This link, hinged to its like by steel pins, makes up the 39 mm wide track of an indoor robot; 284,000 are needed a year. From the track's middle and the pin's axis, the pins are 1.5 mm thick at 9.26 mm pitch under pull, with a band 2.5 mm long and 1.62 mm across under the head; wheels 12 mm wide and 40 mm in diameter roll along the middle on the inner side, and two sprocket discs 1.5 mm thick, with 17 teeth reaching 2.1 mm past the pins' axes, run 9.75 mm to each side. A jam pulls with 29 N, the track must grip carpet, and a user must be able to push a pin out.

Acetal slides well on steel without grease, and the number justifies a mould. It parts in the plane of the pins, and slides on both sides carry the core pins for the eyes.

One row of eyes is 1.55 mm, so only the pin's 1.62 mm band grips. The other row is 1.75 mm and turns freely. Pull draws the pin 0.125 mm to the far side of the loose eyes, so I mould the eyes 9.135 mm apart to get 9.26 mm in use. The three loose eyes are 10.4 mm long together and see 29 / (10.4 × 1.5) = 1.9 MPa in a jam.

The sprocket teeth enter two windows 3.2 mm wide and push on 4 mm round bars that surround the pin. Two horns 5.5 mm high stand 0.4 mm off the wheel's sides at their roots and keep the track on. Cleats reach 3 mm below the pin's axis to bite into carpet.

The part in CadQuery (millimetres):

```python
"""Track link. The pin that it grips lies on x, the next one at y = LINK_PITCH; +z faces the wheels."""

import cadquery as cq

TRACK_W = 39
LINK_PITCH = 9.26
KNUCKLE_R, CLEAT_H = 2, 3
PIN_D = 1.5
EYE_DS, EYE_LEAD_IN = (PIN_D + 0.05, PIN_D + 0.25), 0.2  # the eyes that carry a pin, and those that turn on it
EYE_PITCH = LINK_PITCH - (EYE_DS[1] - PIN_D) / 2  # as moulded: the pull draws each pin to the far side of its eye
DISC_X = 9.75
WHEEL_W = 12


def block(x, y, z):
    return cq.Workplane(origin=(x[0], y[0], z[0])).box(x[1] - x[0], y[1] - y[0], z[1] - z[0], centered=False)


def rod(x, y, d):
    """A round boss or hole along x."""
    return cq.Workplane("YZ", origin=(x[0], y, 0)).circle(d / 2).extrude(x[1] - x[0])


EDGE = TRACK_W / 2
FAST_EYES = [(-EDGE, -16.5), (-12.7, -2.3), (2.3, 12.7), (16.5, EDGE)]
FREE_EYES = [(-16.2, -13), (-2, 2), (13, 16.2)]
WINDOW_W = 3.2

near, far = KNUCKLE_R + 0.5, LINK_PITCH - KNUCKLE_R - 0.5

link = block((-EDGE, EDGE), (near, far), (0, KNUCKLE_R))
for a, b in FAST_EYES:
    link = link.union(rod((a, b), 0, 2 * KNUCKLE_R))
    link = link.union(block((a, b), (0, near), (0, KNUCKLE_R)))
for a, b in FREE_EYES:
    link = link.union(rod((a, b), LINK_PITCH, 2 * KNUCKLE_R))
    link = link.union(block((a, b), (far, LINK_PITCH), (0, KNUCKLE_R)))
for x in (DISC_X, -DISC_X):
    gap = (x - WINDOW_W / 2, x + WINDOW_W / 2)
    link = link.cut(block(gap, (0, far), (0, KNUCKLE_R)))
    link = link.union(rod(gap, 0, 2 * KNUCKLE_R))

for a, b in FAST_EYES:
    cleat = (
        cq.Workplane("YZ", origin=(a, 0, 0))
        .polyline([(-1.3, -1.2), (-0.7, -CLEAT_H), (0.7, -CLEAT_H), (1.3, -1.2)])
        .close()
        .extrude(b - a)
    )
    link = link.union(cleat)

# tread pads
for x, root, tip in ((0, 2.2, 3.6), (4.9, 4, 2.6), (-4.9, 4, 2.6), (14.3, 4, 2.6), (-14.3, 4, 2.6)):
    pad = (
        cq.Workplane("XY")
        .polyline([
            (x - root / 2, near + 0.2),
            (x + root / 2, near + 0.2),
            (x + tip / 2, far - 0.2),
            (x - tip / 2, far - 0.2),
        ])
        .close()
        .extrude(-1.4, taper=5)
    )
    link = link.union(pad)

# guide horns
for side in (1, -1):
    horn = (
        cq.Workplane("XY", origin=(side * (WHEEL_W / 2 + 1.25), LINK_PITCH / 2, KNUCKLE_R))
        .rect(1.7, far - near)
        .extrude(5.5, taper=2)
        .faces(">Z")
        .edges("|X")
        .fillet(1.7)
    )
    link = link.union(horn)

for y, d in zip((0, EYE_PITCH), EYE_DS):
    link = link.cut(rod((-EDGE, EDGE), y, d))
link = link.faces("<X or >X").edges(cq.selectors.RadiusNthSelector(0)).chamfer(EYE_LEAD_IN)

result = link
```
